A robot stands at the far end of a welded, hollow boom that turns about a hub. Inside, a member on the boom's centreline must lead the vertical load from a cross rib into the hub.

Positions from the swivel axis (x) and the boom's top face (z):
- Hub tube: outside diameter 280
- Cross rib: near face at x = 420
- Top plate: underside at z = −25
- Bottom plate: upper face at z = −150. It goes on last and closes the box. It has two 70 × 10 slots on the centreline, at x = 220 and 350, for welding from outside
- A ring of 296 diameter is welded to the hub's lower end, with its top at z = −148

Vertical load about 5 kN. All neighbours are mild steel. 100 a year.

Everything round this member is welded mild steel, so it is a plain S235 plate, laser-cut and set on edge. It fills the space from hub to rib and from top to bottom plate: 280 long and 125 high.

The 5 kN causes only 5,000 / (15 × 109) = 3.1 MPa of shear at the hub, where the cut corner leaves 109 of the height. The thickness follows from the last weld instead. The bottom plate can be joined only through its 10 wide slots, and 15 of edge behind them leaves 2.5 a side to catch the plug weld if the plates lie a little off.

The lower corner at the hub is cut away by 16 × 16, which clears the ring and its weld bead. The other corners stay square. Nobody touches the plate once the boom is closed, so its edges are left as cut.

The part in OpenSCAD (millimetres):

```openscad
// Boom spine.

$fn = 96;

BOOM_T = 25;
BELLY_Z = -150;
RIB_X = 420;
RIB_T = 15;
HUB_OD = 280;

// A side view's plane (x, z) at y; it extrudes toward -y.
module across(y) {
    translate([0, y, 0])
        rotate([90, 0, 0])
            children();
}

module boom_spine() {  // from hub to rib; its corner clears the ring's weld
    x = HUB_OD / 2;
    across(RIB_T / 2)
        linear_extrude(height = RIB_T)
            polygon([
                [x, -BOOM_T],
                [x, BELLY_Z + 16],
                [x + 16, BELLY_Z],
                [RIB_X, BELLY_Z],
                [RIB_X, -BOOM_T]
            ]);
}

boom_spine();
```
